The last housing of a robot arm swings about the bend axis and carries the turning tool flange. Datum: where the two axes cross; x forward along the tool axis, y left along the bend axis.

Right side, y = -44: a hub with a 74 spigot and rim 100 across, held by seven M4 on an 85 circle; the eighth place, in front, is free.

Front, x = 70: the flange's bearing, 60 x 76 x 8, stands 2 proud, and only its outer ring may touch. An 88 square retainer closes it with four M4, 66 x 66.

Inside, two mitre gears of 71 diameter meet, one on each axis. Behind them a seal 52 x 4 sits from x = 25 to 29 round a 45 mm sleeve.

Rear, x = 24: a hose collar on two M4 at y = 32, z = ±30.

Load: 10 kg at the flange; peaks of 100 N m in bending and 63 in turning. 20 a year.

Two bores that cross at right angles make up most of the inside. I cast the head solid in A356, in sand, and bore it. A core would save about 0.5 kg, over a third of the casting. But at 20 a year that is only 10 kg of aluminium, which doesn't pay for a core box, and the bores must be machined anyway.

The side bore is 74 for the hub's spigot. From the front come a 76 seat, 6 deep, so that the 8 mm bearing stands 2 proud, and behind it a 72 bore, whose shoulder touches only the outer ring. Where the two bores meet, the 71 mm gears have their room. The seal's 52 seat is bored from the front as well, so it shares the flange's axis.

The body is 88 square to match the retainer, with 22 mm corners. Round the bearing this leaves 6 mm of wall. On the hub's side a disc of 100, about 20 thick, gives the 85 screw circle its metal. At 100 N m each of the seven M4 screws has to hold 100 / (7 x 0.0425) = 336 N by friction.

Reamed 4 mm holes take a gauge for zeroing both axes.

CAD program (build123d, mm):

```python
"""Wrist head."""

import functools
from typing import NamedTuple
from build123d import *

FLANGE_X = 100
STOCK, DRAFT = 3, 1.2  # machining stock and draft of the castings
BOSS_REACH = 28  # how far the metal is cleared round a machined boss
GAUGE_D, GAUGE_DEEP = 4, 4  # each axis has a reamed hole in both its links; a gauge with two pins drops into them at zero
HEAD_W, HEAD_R, HEAD_X, HEAD_DISC, HEAD_INNER = 88, 22, 70, 100, 24
HEAD_ROOM = 74
HEAD_CIRCLE = 85
RETAINER_SCREWS = 66
THIN_BEARING = (60, 76, 8)
MITRE_FRONT = 30
NOSE_SEAL = (45, 52, 4)
NOSE_SEAL_X = 25
PITCH = {3: 0.5, 4: 0.7, 5: 0.8, 6: 1, 8: 1.25, 10: 1.5, 16: 2, 12: 1, 34: 1.5, 60: 1}  # the last three are fine threads at bearings
CLEAR = {3: 3.4, 4: 4.5, 5: 5.5, 6: 6.6, 8: 9, 10: 11, 16: 17.5}
SUNK_HEAD = 2.24  # ISO 10642, in diameters
X, Y, Z = Vector(1, 0, 0), Vector(0, 1, 0), Vector(0, 0, 1)


def facing(origin, normal, x_dir=None):
    """A face at origin that looks along normal."""
    return Plane(origin, x_dir or (Y if abs(normal.X) > 0.9 else X), normal).location


def ring(face, circle, count, start=0, skip=()):
    return [face * Rot(0, 0, start + k * 360 / count) * Pos(circle / 2, 0) for k in range(count) if k not in skip]


def grid(face, across, up, columns=2, rows=2):
    return [face * Pos((i - (columns - 1) / 2) * across, (j - (rows - 1) / 2) * up) for j in range(rows) for i in range(columns)]


def within(frames, places):
    return [frame * place for frame in (frames if isinstance(frames, list) else [frames]) for place in places]


class Cut(NamedTuple):
    """A machined feature. Its mouth is at place, whose z points out of the metal; metal may stand up to "over" above the mouth.
    Kinds: face, boss (cut from outside), pocket, seat (with a lead-in), lead (a lead-in alone), ream, pin (reamed, down to the drill's point), bore (deep and fine), drill,
    sink (flat-bottomed), countersink (d is its screw), tap (blind), thread (tapped through), chase (a thread in a hole that is there), slot (d wide and long along x, with round ends if corner is given)."""
    kind: str
    place: Location
    d: float
    depth: float
    over: float
    long: float = 0
    corner: float = 0


def cuts(kind, places, d, depth=0, over=0, **slot):
    return [Cut(kind, place, d, depth, over, **slot) for place in (places if isinstance(places, list) else [places])]


def slot_outline(long, wide, corner):
    with BuildSketch(mode=Mode.PRIVATE) as outline:
        (SlotOverall if corner else Rectangle)(long, wide)
    return outline.sketch


def cutter(cut):
    r, top = cut.d / 2, cut.over
    if cut.kind == "slot":
        return Solid.extrude(slot_outline(cut.long, cut.d, cut.corner).face().moved(Pos(0, 0, top)), -Z * (top + cut.depth)).moved(cut.place)
    if cut.kind == "boss":
        return Solid.revolve(half_section([(r, 0), (r + BOSS_REACH, 0), (r + BOSS_REACH, top), (r, top)], 0), 360, Axis.Z).moved(cut.place)
    wall = [(r, top), (r, -cut.depth), (0, -cut.depth)]
    if cut.kind == "seat":
        wall = [(r + 0.5, top), (r, -0.5), *wall[1:]]
    if cut.kind == "lead":
        wall = [(r + 0.5, top), (r, -0.5), (0, -0.5)]
    if cut.kind == "countersink":
        head, hole = SUNK_HEAD * r, CLEAR[cut.d] / 2
        wall = [(head, top), (hole, hole - head), (hole, -cut.depth), wall[2]]
    if cut.kind == "pin":
        wall = [*wall[:2], (0, -cut.depth - 0.6 * r)]
    if cut.kind == "tap":  # the tap drill goes three pitches deeper
        core, end = (cut.d - PITCH[cut.d]) / 2, cut.depth + 3 * PITCH[cut.d]
        wall = [*wall[:2], (core, -cut.depth), (core, -end), (0, -end - 0.36 * core)]
    outline = Wire.make_polygon([(x, 0, z) for x, z in [(0, top), *wall]])
    return Solid.revolve(Face(outline), 360, Axis.Z).moved(cut.place)


def machine(features):
    """Takes machined features out of the piece that is being built."""
    for kind in dict.fromkeys(cut.kind for cut in features):
        add([cutter(cut) for cut in features if cut.kind == kind], mode=Mode.SUBTRACT)


def gauge_holes(*places):
    return cuts("pin", list(places), GAUGE_D, GAUGE_DEEP, 2)


def broken(points, edge):
    """The (radius, z) corners of a turned piece, anticlockwise, with the outside ones chamfered."""
    corners = []
    for a, b, c in zip(points[-1:] + points, points, points[1:] + points[:1]):
        back, on = Vector(a) - Vector(b), Vector(c) - Vector(b)
        if edge and b[0] > 0 and on.normalized().cross(back.normalized()).Z > 0.99 and min(back.length, on.length) > 1.9 * edge:
            corners += [Vector(b) + back.normalized() * edge, Vector(b) + on.normalized() * edge]
        else:
            corners.append(Vector(b))
    return [(p.X, p.Y) for p in corners]


def half_section(points, edge=0.5):
    return Face(Wire.make_polygon([(r, 0, z) for r, z in broken(points, edge)]))


def drafted(sketch, up, down, way):
    """Draws a casting's outline both ways from its parting."""
    extrude(sketch, amount=up, dir=way, taper=DRAFT)
    extrude(sketch, amount=down, dir=-way, taper=DRAFT)


CROSS = facing((0, 0, 0), -Y)
HUB_FACE = HEAD_W / 2
HEAD_SCREWS = ring(Location(), HEAD_CIRCLE, 8, skip=(0,))
SPINDLE = facing((0, 0, 0), X, -Z)  # z along the J6 axis, 0 at the wrist's centre
THIN_X = HEAD_X + 2 - THIN_BEARING[2]  # the flange's bearing stands 2 proud, to centre the retainer
THIN_SHOULDER = THIN_BEARING[1] - 4  # head and retainer bear on its outer ring only
HEAD_SIDE, HEAD_FRONT = CROSS * Pos(0, 0, HUB_FACE), SPINDLE * Pos(0, 0, HEAD_X)
RETAINER_HOLES = grid(Location(), RETAINER_SCREWS, RETAINER_SCREWS)
COLLAR_SCREWS = [facing((HEAD_INNER, 32, z), -X) for z in (-30, 30)]
HEAD_JIG_CUTS = gauge_holes(facing((15, -34, 2.5 - HEAD_DISC / 2), -Z), facing((57, HEAD_W / 2, 0), Y))  # for J5 and for J6
HEAD_CUTS = (cuts("face", HEAD_SIDE * Pos(12, 0), 156, over=7) + cuts("seat", HEAD_SIDE, HEAD_ROOM, HUB_FACE - MITRE_FRONT + 0.5) + cuts("tap", within(HEAD_SIDE, HEAD_SCREWS), 4, 10)
             + cuts("face", HEAD_FRONT, 124, over=7) + cuts("seat", HEAD_FRONT, THIN_BEARING[1], HEAD_X - THIN_X) + cuts("pocket", HEAD_FRONT, THIN_SHOULDER, HEAD_X - MITRE_FRONT + 1)
             + cuts("seat", SPINDLE * Pos(0, 0, MITRE_FRONT - 1), NOSE_SEAL[1], MITRE_FRONT - 1 - NOSE_SEAL_X) + cuts("pocket", SPINDLE * Pos(0, 0, NOSE_SEAL_X), NOSE_SEAL[0] + 1.5, 5)
             + cuts("tap", within(HEAD_FRONT, RETAINER_HOLES), 4, 10)
             + cuts("sink", COLLAR_SCREWS, 14, over=4) + cuts("tap", COLLAR_SCREWS, 4, 8))


@functools.cache
def head_outside():
    with BuildPart() as head:
        with BuildPart():
            with BuildSketch(mode=Mode.PRIVATE) as plan:
                with Locations((HEAD_INNER - 1.5, -HEAD_W / 2 - STOCK)):
                    Rectangle(HEAD_X + STOCK + 2.5 - HEAD_INNER, HEAD_W + STOCK + 0.5, align=Align.MIN)
            drafted(plan.sketch, HEAD_W, HEAD_W, Z)
            with BuildSketch(Plane.YZ):
                with Locations((-2, 0)):
                    RectangleRounded(HEAD_W + 8, HEAD_W, HEAD_R)
            extrude(amount=FLANGE_X, mode=Mode.INTERSECT)
        with BuildPart():
            with BuildSketch(mode=Mode.PRIVATE) as slab:
                with Locations((0, -(HEAD_W / 2 + STOCK + HEAD_INNER) / 2)):
                    Rectangle(2 * HEAD_DISC, HEAD_W / 2 + STOCK + 1 - HEAD_INNER)
            drafted(slab.sketch, HEAD_DISC, HEAD_DISC, Z)
            Cylinder(HEAD_DISC / 2, 200, rotation=(90, 0, 0), mode=Mode.INTERSECT)
    return head.part


with BuildPart() as head:
    add(head_outside())
    machine(HEAD_CUTS + HEAD_JIG_CUTS)

result = head.part
```
